- Encloses a motor's brake, keeps its dust from the encoder behind, and carries the encoder's base.
- Datum: front face and axis, angles from the rear. The encoder cover's face is at 33 mm.
- Front neighbour: spigot 54.97 x 2 mm, M3 threads at x ±25.3, y ±15.8 mm.
- Brake: 50 mm across, ending at 23.9 mm. Its 4 mm deep connector lies behind it, under an M12 x 1.5 cable gland on top at x -10.9, z 25 mm.
- Encoder base: 42 mm disc seated at 35 mm, held by two M3 screws 17 mm from the axis at 155 and 335 degrees. Its 19 mm boss reaches forward to 29.7 mm and must be free to shift 0.2 mm sideways.
- Cover: recess 50 x 2.3 mm; two M4 screws at (-23.57, 23.57) and (23.57, -23.57) mm.
- Two looms pass at 53 and 233 degrees, with plugs up to 10.8 mm across.
- The motor runs on up to 340 V DC. Its protective earth comes from the front neighbour and passes through this housing to the cover, over the spigots and seating faces.
- 600 a year, at most 70 mm square.

Dust is the main concern, so the brake's room is a blind bore: 52 mm across, closed by a wall at 29.5 mm. With the rear spigot the wall is 5.5 mm thick, which gives the encoder base's M3 screws their thread.

The hole for the base's boss is 20 mm. That leaves 0.5 mm all round, so the base can find its own centre before it is tightened.

Two 14 mm channels run beside the brake. In the wall they narrow to 12 mm holes with 14 mm seats from behind, which pass the plugs and then take slit grommets.

The M12 thread comes straight down from the top and opens into the room at the brake's rear end, above the connector. Four M3 screws pass the full length with sunk heads; two M4 threads take the cover.

It is milled from square 6061-T6 bar, open side first, and anodised. The front face with its recess and the rear face with its spigot are masked and stay bare, because anodising insulates and the earth has to pass there.

CAD program (CadQuery, mm):

```python
"""Brake housing."""

from math import cos, radians, sin, tan
import cadquery as cq

MOUNT_SQUARE = 47.14
FLANGE_T = 6.35
BODY_L = 52.05
PLATE_T = 5.6
ADAPTER_L = 30
HOUSING_L = 33
BLOCK, BLOCK_R = 63.5, 1.2
EDGE, LEAD_IN, FIT = 0.5, 0.3, 0.03
PLATE_AT = FLANGE_T + BODY_L
ADAPTER_AT = PLATE_AT + PLATE_T
HOUSING_AT = ADAPTER_AT + ADAPTER_L
PITCH = {2: 0.4, 2.5: 0.45, 3: 0.5, 4: 0.7}
TAP_DRILL = {2: 1.6, 2.5: 2.05, 3: 2.5, 4: 3.3}
CLEARANCE = {2: 2.4, 2.5: 2.9, 3: 3.4, 4: 4.5}
COUNTERBORE_D = {3: 6, 4: 7.5}
M3_SEAT = 3.3
BLOCK_SCREW_X = 25.3
BLOCK_SCREW_Y = 15.8
COVER_THREAD = 8.5
REAR_SPIGOT_D, BLOCK_SPIGOT_D, SPIGOT_H, RECESS_DEPTH = 50, 55, 2, 2.3
TAIL_HOLE_D = 20
BRAKE_ROOM = 52
WALL_AT = 123.5
PHASE_ANGLE = 53
CHANNEL_D = 14
CHANNEL_R = 28
WALL_HOLE_D = 12
WALL_HOLE_R = 26
BUSH_SEAT = (14, 1.3)
BASE_SCREW_R = 17
BASE_SCREW_ANGLE = 155
SMALL_GLAND = (12, 15, 14.6, 5, 14.5, 19.7)
GLAND_PITCH = 1.5
GLAND_THREAD, GLAND_DRILL = 15, 17.5
BRAKE_GLAND_X = -10.9
BRAKE_GLAND_AT = 119


def polar(r, angle):
    return r * cos(radians(angle)), r * sin(radians(angle))


def four(x, y):
    return [(x, y), (-x, y), (-x, -y), (x, -y)]


def opposite(r, angle):
    return [polar(r, angle), polar(r, angle + 180)]


CORNERS = four(MOUNT_SQUARE / 2, MOUNT_SQUARE / 2)
DIAGONAL = CORNERS[1::2]
BLOCK_SCREWS = four(BLOCK_SCREW_X, BLOCK_SCREW_Y)
CHANNELS = opposite(CHANNEL_R, PHASE_ANGLE)
WALL_HOLES = opposite(WALL_HOLE_R, PHASE_ANGLE)
BASE_SCREWS = opposite(BASE_SCREW_R, BASE_SCREW_ANGLE)


def turned(outline):
    """The half section through (diameter, z) points, revolved about Z."""
    points = [(d / 2, z) for d, z in outline]
    return cq.Workplane("XZ").polyline(points).close().revolve(360, (0, 0), (0, 1))


def point_length(d, angle=118):
    return d / 2 / tan(radians(angle / 2))


def drill_depth(size, thread):
    return thread + 3 * PITCH[size]


def blind_hole(d, depth, size, thread):
    """A drilled hole down from z = 0 with the drill's point, and a thread of that size in its mouth."""
    mouth = [(size, 0), (size, -thread), (d, -thread)]
    return turned([(0, 0), *mouth, (d, -depth), (0, -depth - point_length(d))])


def tapped_hole(size, thread):
    return blind_hole(TAP_DRILL[size], drill_depth(size, thread), size, thread)


def spigot(d, root, tip):
    """A round step with a lead-in at its tip."""
    back = LEAD_IN if tip < root else -LEAD_IN
    return turned([(0, root), (d, root), (d, tip + back), (d - 2 * LEAD_IN, tip), (0, tip)])


def recess(d, mouth, floor):
    """A bore with a lead-in at its mouth."""
    inward = LEAD_IN if floor > mouth else -LEAD_IN
    return turned([(0, mouth), (d + 2 * LEAD_IN, mouth), (d, mouth + inward), (d, floor), (0, floor)])


def square_block(width, radius, length, front_edge, rear_edge):
    return (
        cq.Workplane("XY")
        .box(width, width, length, centered=(True, True, False))
        .edges("|Z").fillet(radius)
        .faces("<Z").edges().chamfer(front_edge)
        .faces(">Z").edges().chamfer(rear_edge)
    )


def gland_hole(thread, top):
    """A tapped hole straight down from a top face."""
    return (
        blind_hole(thread - GLAND_PITCH, GLAND_DRILL, thread, GLAND_THREAD)
        .rotate((0, 0, 0), (1, 0, 0), -90)
        .translate((0, top, 0))
    )


wall, back, (seat_d, seat_depth) = WALL_AT - HOUSING_AT, HOUSING_L + SPIGOT_H, BUSH_SEAT
rear_face = cq.Workplane("XY", origin=(0, 0, HOUSING_L))
spigot_face = cq.Workplane("XY", origin=(0, 0, back))

housing = (
    square_block(BLOCK, BLOCK_R, HOUSING_L, EDGE, LEAD_IN)
    .union(spigot(REAR_SPIGOT_D - FIT, HOUSING_L, back))
    .cut(recess(BLOCK_SPIGOT_D, 0, RECESS_DEPTH))
    .cut(cq.Workplane("XY").circle(BRAKE_ROOM / 2).extrude(wall))
    .cut(cq.Workplane("XY").pushPoints(CHANNELS).circle(CHANNEL_D / 2).extrude(wall))
    .cut(recess(TAIL_HOLE_D, back, wall))
    .copyWorkplane(spigot_face)
    .pushPoints(WALL_HOLES)
    .cboreHole(WALL_HOLE_D, seat_d, SPIGOT_H + seat_depth, back - wall)
    .copyWorkplane(spigot_face)
    .pushPoints(BASE_SCREWS)
    .hole(3)
    .copyWorkplane(rear_face)
    .pushPoints(BLOCK_SCREWS)
    .cboreHole(CLEARANCE[3], COUNTERBORE_D[3], M3_SEAT)
)
for x, y in DIAGONAL:
    housing = housing.cut(tapped_hole(4, COVER_THREAD).translate((x, y, HOUSING_L)))
housing = housing.cut(
    gland_hole(SMALL_GLAND[0], BLOCK / 2).translate((BRAKE_GLAND_X, 0, BRAKE_GLAND_AT - HOUSING_AT))
)

result = housing
```
